This link joins knuckle to fingertip in the two middle fingers of a child's prosthetic hand. Datum: the knuckle pivot; the second pivot is 15 mm ahead.

- Both pivots are M3 screws. At each, the link works in a slot 4.9 mm wide whose floor is 5.5 mm from the pivot: the knuckle block's behind, the fingertip's in front.
- Each joint turns from 0 to 90° toward the palm and must stop at both ends against those floors.
- Beside the slots, block and fingertip end 5.5 mm from their pivots. The block's end is round, under a roof that reaches 2.5 mm ahead of the pivot and 8.8 mm above it. The fingertip is 10 mm wide, and its palm corner is rounded to 6.5 mm. Cloth shouldn't catch in the gap between them.
- A 1.5 mm elastic runs 3.7 mm above both pivots and must bend with them. A 1 mm cord runs 3.7 mm below in the link, from 2.7 mm below the pivot in the fingertip to 5 mm below it in the block.
- The cord can pull 45 N here. A tug on the finger adds 8 N.
- Expect 500 closings a day, in dust and sweat.
- Two per hand, 80 a year.

The link is mostly two tongues back to back, 4.5 mm thick and 11 mm deep, which gives each slot 0.4 mm of play. Their ends do the stopping. The square upper corner meets the slot's floor at straight, and the flat palm edge meets it at 90°. Between the two, an 8 mm radius keeps the heel about 1 mm off the floor, so nothing rubs in mid-swing.

A slit 1.9 mm wide runs round each pivot, so elastic and cord can bend with the joint. A core of 2.6 mm radius stays whole round the screw, and the closed back ties the two leaves together. Between the pivots, both lines run in 1.8 mm holes. If the cord's hole ended in square edges, the cord would turn about 70° over the rear one in a closed fist, at up to 45 N, and fray there. So the palm side of the hole is one arc of 1.8 mm radius from mouth to mouth, over whose rear half the cord turns only about 40°. Rounding each mouth to 0.5 mm would be too little: the 1 mm cord would press on it with 45 / (0.5 × 1) = 90 N/mm², and PLA yields at about 60. On the arc it presses with 25. Dust may still wear the cord there.

Beside the tongues, a waist 10 mm wide fills the back half of the gap to 0.3 mm from the fingertip and 0.3 to 0.5 mm from the block when the finger is straight. Toward the palm both gaps widen, to about 6 mm at the block and 7 mm at the fingertip, because the joints need that room to bend. Cloth can still be nipped there as the finger closes.

It is solid PLA, printed on its back with the layers along the finger, the way the pull runs. Pivots and passages are drilled round. A fine abrasive cord, drawn through, then takes the print's steps off the cord's arc.

The part in OpenSCAD (millimetres):

```openscad
// Wide first segment.

$fn = 96;

PIVOT_HOLE = 3.2;
PASSAGE = 1.8;  // for cord and elastic
LEAD_IN = 0.4;
FINGER_WIDTH = 10;
FINGER_DEPTH = 11;
NOSE = FINGER_DEPTH / 2;  // from a pivot to the end of its tongue and to the floor of its slot
LINK = 15;  // knuckle to middle joint
TONGUE = 4.5;
TONGUE_HEEL = 8;  // stands clear of the slot's floor, so that only the stops touch it: the square back corner at straight and the palm edge at 90 degrees
STOP_CORNER = 0.4;
SHEAVE = 2.8;  // from a pivot to the near edge of each passage; the core that the elastic turns on is 0.2 smaller in radius
CORD_OFFSET = SHEAVE + PASSAGE / 2;
SLIT = PASSAGE + 0.1;
CORD_BEND = 1.8;  // radius of the arc that the cord turns over, on the palm side of its hole
ROOF_FRONT = -2.5;
waist = true;
eps = 0.01;

function arc(centre, r, from, steps = 24) =
    [for (i = [0:steps]) let (a = from + 90 * i / steps) centre + r * [cos(a), sin(a)]];

// extrudes a side view, x along the finger and y towards its back
module across(width) {
    rotate([90, 0, 0])
        linear_extrude(width, center = true)
            children();
}

module side() {
    polygon(concat(
        arc([-LINK - NOSE + TONGUE_HEEL, -NOSE + TONGUE_HEEL], TONGUE_HEEL, 180),
        arc([NOSE - TONGUE_HEEL, -NOSE + TONGUE_HEEL], TONGUE_HEEL, 270),
        arc([NOSE - STOP_CORNER, NOSE - STOP_CORNER], STOP_CORNER, 0),
        [[-LINK - NOSE, NOSE]]
    ));
}

module waist_side() {
    front = NOSE - LINK + 0.3;
    rear = -NOSE - 0.3;
    difference() {
        polygon([
            [front, -NOSE], [rear, -NOSE], [rear, 0],
            [ROOF_FRONT - 0.5, 0], [ROOF_FRONT - 0.5, NOSE], [front, NOSE]
        ]);
        circle(-rear);
    }
}

// each end is slit from below round a sheave; the back stays closed and ties the two leaves of the stop
module slits() {
    difference() {
        union() {
            for (x = [0, -LINK - FINGER_DEPTH])
                translate([x, CORD_OFFSET + SLIT / 2 - FINGER_DEPTH])
                    square(FINGER_DEPTH);
            for (x = [0, -LINK])
                translate([x - NOSE, 0.1 - SHEAVE - FINGER_DEPTH])
                    square([2 * NOSE, FINGER_DEPTH]);
        }
        for (x = [0, -LINK])
            translate([x, 0])
                circle(SHEAVE - 0.2);
    }
}

module pivot_hole() {
    rotate([90, 0, 0]) {
        cylinder(h = TONGUE + 2 * eps, d = PIVOT_HOLE, center = true);
        for (m = [0, 1])
            mirror([0, 0, m])
                translate([0, 0, TONGUE / 2 - LEAD_IN - eps])
                    cylinder(h = LEAD_IN + 2 * eps, r1 = PIVOT_HOLE / 2 - eps, r2 = PIVOT_HOLE / 2 + LEAD_IN + eps);
    }
}

difference() {
    union() {
        across(TONGUE) side();
        if (waist)
            across(FINGER_WIDTH) waist_side();
    }
    across(SLIT) slits();
    for (z = [-CORD_OFFSET, CORD_OFFSET])
        translate([-LINK / 2, 0, z])
            rotate([0, 90, 0])
                cylinder(h = LINK + 1, d = PASSAGE, center = true);
    // just deeper than the hole, so that the arc runs unbroken from mouth to mouth
    translate([-LINK / 2, 0, -CORD_OFFSET - 0.05 - PASSAGE / 2 - CORD_BEND])
        rotate([90, 0, 0])
            rotate_extrude()
                translate([CORD_BEND + PASSAGE / 2, 0])
                    circle(d = PASSAGE);
    for (x = [0, -LINK])
        translate([x, 0, 0])
            pivot_hole();
}
```
